- Brings the light of four charge-level LEDs to the outside of a drone's battery.
- The battery shell is 1.3 mm thick there. It has four holes in a row, 6.1 mm apart, 1.8 mm wide at the inner face and slightly wider outside.
- The LEDs sit opposite the holes on a board 2.0 mm inside the shell's inner face. Keep 0.8 mm in front of the board free for them.
- The outside should feel flush and keep dust out.
- No load except a fingertip.
- One per battery: 60,000 a year.

Four loose light pipes would mean four tiny parts to place, so I join them on one plate and mould it in clear polycarbonate.

The plate is 4.4 × 23.3 mm and 1.1 mm thick. Of the 2.0 mm behind the shell it leaves 0.9 mm for the LEDs. The four pipes are 1.3 mm long, as thick as the shell, and so end flush.

Guide and shell shrink by different amounts. Each shrinks by about 0.6 %, so over the 18.3 mm from first to last pipe they differ by less than 0.11 mm. Pipes of 1.5 mm in holes of 1.8 mm take that up and still go in. They don't grip, so the plate is glued to the shell's inner face, which also seals the holes.

The common plate has a cost: some light leaks sideways to the neighbouring pipe. Whether an unlit level still reads as dark needs a look in a dim room.

The part in build123d (millimetres):

```python
"""Light guide. z = 0 lies on the shell's inner face."""

import math
from build123d import *

WALL = 1.3  # the usual one of mouldings and die castings
DRAFT = 1.0
LEVEL_LIGHTS = [-40.0 + 6.1 * k for k in range(4)]
LIGHT_PIPE = 1.5


def rectangle(x0, x1, y0, y1, radius=0):
    return [(x0, y0, radius), (x1, y0, radius), (x1, y1, radius), (x0, y1, radius)]


def lean(depth, draft=DRAFT):
    return depth * math.tan(math.radians(draft))


def outline(corners, z=0.0, inset=0.0, plane=Plane.XY):
    """A closed line through rounded corners, at height z over the plane, moved inward by inset."""
    points = [Vector(c[0], c[1], z) for c in corners]
    ways = [(b - a).normalized() for a, b in zip(points, points[1:] + points[:1])]
    hand = math.copysign(1, sum(a.X * b.Y - a.Y * b.X for a, b in zip(points, points[1:] + points[:1])))
    bends = []
    for k, corner in enumerate(corners):
        before, after = ways[k - 1], ways[k]
        turn = math.atan2(before.cross(after).Z, before.dot(after))
        left = Vector(-before.Y - after.Y, before.X + after.X).normalized()
        tip = points[k] + left * (hand * inset / math.cos(turn / 2))
        if len(corner) < 3 or not corner[2]:
            bends.append([tip])
            continue
        radius = max(corner[2] - inset * hand * math.copysign(1, turn), 0.2)
        run, rise = radius * math.tan(abs(turn) / 2), radius / math.cos(turn / 2) - radius
        bends.append([tip - before * run, tip + left * math.copysign(rise, turn), tip + after * run])
    edges = []
    for bend, following in zip(bends, bends[1:] + bends[:1]):
        edges += [Edge.make_three_point_arc(*bend)] if len(bend) > 1 else []
        edges.append(Edge.make_line(bend[-1], following[0]))
    return plane * Wire(edges)


def drafted(corners, z0, z1, draft=DRAFT, inset=0.0, true_at=None, edge=0.0, plane=Plane.XY):
    """A prism that narrows from z0 to z1 and has its given size at true_at; edge rounds its narrow end."""
    true_at = z0 if true_at is None else true_at
    wires = [outline(corners, z, inset + lean((z - true_at) * math.copysign(1, z1 - z0), draft), plane) for z in (z0, z1)]
    solid = Solid.make_loft(wires, ruled=True)
    if edge:
        solid = solid.fillet(edge, [e for e in solid.edges() if all(abs(plane.to_local_coords(e @ t).Z - z1) < 1e-4 for t in (0, 0.5, 1))])
    return solid


def peg(at, d, z0, z1, draft=DRAFT, true_at=None, edge=0.0, plane=Plane.XY):
    """A round boss or core pin that narrows from z0 to z1."""
    true_at, way = z0 if true_at is None else true_at, math.copysign(1, z1 - z0)
    radii = [d / 2 - lean((z - true_at) * way, draft) for z in (z0, z1)]
    foot = Plane(plane.from_local_coords((*at[:2], z0)), plane.x_dir, plane.z_dir * way)
    solid = Solid.make_cone(*radii, abs(z1 - z0), foot) if draft else Solid.make_cylinder(d / 2, abs(z1 - z0), foot)
    return solid.fillet(edge, solid.faces().sort_by(Axis(foot.origin, foot.z_dir))[-1].edges()) if edge else solid


with BuildPart() as guide:
    add(drafted(rectangle(-2.2, 2.2, LEVEL_LIGHTS[0] - 2.5, LEVEL_LIGHTS[-1] + 2.5, 1), 0, 1.1))
    add([peg((0, y), LIGHT_PIPE, 0, -WALL) for y in LEVEL_LIGHTS])

result = guide.part
```
